A hopper's latch hook is opened by a cable. So that one stray pull cannot dump the load, a lock on the hook must first be thrown by hand. Design the lock plate.

Origin: its pivot, an M10 bolt through the hook.
- The latch roller, 36 mm in diameter, has its centre 42 mm in front, level with the pivot. It can rise 4 mm before the hook's catch holds it.
- Locked, the plate must keep the hook from moving back off the roller; unlocked, it must stand clear.
- One 5 mm stop pin in the hook, 20.4 mm behind and 12.1 mm below the pivot, limits it both ways, 80 degrees apart.
- The plate lies against the hook's side; 17 mm is free there, bolt head included.
- The chute's back wall is 92 mm in front.

A full pull on the locked lever loads the plate with 1.3 kN against the roller. Gloved fingers work it. Outdoors, 600 a year.

The plate reaches over the roller and drops a claw in front of it, with 1.5 mm of play. The claw meets the roller level with the pivot, so the force runs straight through the bolt and cannot lift the plate, however hard the cable is pulled.

I cut it from 6.35 mm mild steel, which leaves room for washers and bolt head. The claw is 11 mm wide, and weakest where it turns into the arch. With a radius of only 3 mm inside the turn, the sloping outer edge would leave 9.5 mm there: 1.3 kN x 24.5 mm / 96 mm³ = about 330 MPa, 40% over the yield of 235, and a full pull would bend the claw open for good. Steel added outside would flatten that edge, and a roller returning to a plate shut too early would then press it shut instead of lifting it. So the steel is added inside, with a radius of 12 mm. Where the stress is now highest, the turn is 13.4 mm deep: 1.3 kN x 24.2 mm / 190 mm³ = about 165 MPa, 30% under the yield. The roller's own radius is 18 mm, so it still meets the claw's straight face and never the curve. The rest of the arch is far deeper, and passes 5 mm over the roller.

A tail behind the pivot rests on the stop pin when locked. After 80 degrees the plate's back edge meets the same pin, so one pin serves both ends. A finger tab rises about 97 mm above the pivot, where a glove can reach it. The edges are tumbled and the plate is zinc-plated.

CAD program (OpenSCAD, mm):

```openscad
/* Toggle. Its claw drops in front of the roller, level with the bolt, so a pull on the lever cannot lift it. Its tail meets the stop when shut, its back when open;
shut too early, it rides over the returning roller. */

$fn = 96;

MEMBER_T = 6.35;
ROLLER_D = 36;
CATCH_PLAY = 4;
CLAW_PLAY = 1.5;
TOGGLE_T = MEMBER_T;
TOGGLE_Y = 42;
TOGGLE_R = 13;
TOGGLE_HOLE = 10.5;
UNLOCK = 80;
STOP_D = 5;
eps = 0.01;

claw = -TOGGLE_Y - ROLLER_D / 2 - CLAW_PLAY;
back = -TOGGLE_Y + ROLLER_D / 2 + 2;
roof = ROLLER_D / 2 + CATCH_PLAY + 1;

// the stop, as distance and direction from the pivot
stop_r = norm([TOGGLE_R + STOP_D / 2, 18]);
stop_a = atan2(18, TOGGLE_R + STOP_D / 2) - UNLOCK;
tail = [
    for (along = [-8, 5]) [
        (stop_r + along) * cos(stop_a) + STOP_D / 2 * sin(stop_a),
        (stop_r + along) * sin(stop_a) - STOP_D / 2 * cos(stop_a),
        0
    ]
];

// the claw's face, an arc about the pivot
hook_steps = 8;
hook = [for (i = [0 : hook_steps]) let (a = 9 * i / hook_steps) [claw * cos(a), claw * sin(a), 0]];
hook_end = hook[hook_steps];

// corners as [x, y, fillet radius]
outline = [
    each hook,
    [claw - 6, hook_end[1], 0],
    [claw - 11, 0, 0],
    [claw - 11, 22, 0],
    [-48, 56, 7],
    [-14, 62, 7],
    [-18, 94, 7],
    [0, 98, 7],
    [TOGGLE_R, 50, 7],
    [TOGGLE_R, 0, 0],
    each tail,
    [15, -25, 0],
    [back + 8, -TOGGLE_R, 0],
    // strengthens the claw's turn into the arch; smaller than the roller's radius, so the roller never touches it
    [back, roof, 12],
    [claw, roof, 12]
];

function xy(p) = [p[0], p[1]];
function unit(v) = v / norm(v);

// arc of radius r, tangent to both sides of the corner q between p and n
function fillet(p, q, n, r) =
    let (
        u = unit(p - q),
        v = unit(n - q),
        half = acos(u * v) / 2,
        centre = q + unit(u + v) * r / sin(half),
        start = q + u * r / tan(half) - centre,
        a = atan2(start[1], start[0]),
        sweep = sign(cross(q - p, n - q)) * (180 - 2 * half),
        steps = ceil($fn * abs(sweep) / 360)
    )
    [for (i = [0 : steps]) centre + r * [cos(a + sweep * i / steps), sin(a + sweep * i / steps)]];

function rounded(pts) =
    let (count = len(pts))
    [
        for (i = [0 : count - 1])
            each pts[i][2] == 0
                ? [xy(pts[i])]
                : fillet(xy(pts[(i + count - 1) % count]), xy(pts[i]), xy(pts[(i + 1) % count]), pts[i][2])
    ];

module toggle() {
    difference() {
        linear_extrude(TOGGLE_T)
            polygon(rounded(outline));
        translate([0, 0, -eps])
            cylinder(d = TOGGLE_HOLE, h = TOGGLE_T + 2 * eps);
    }
}

toggle();
```
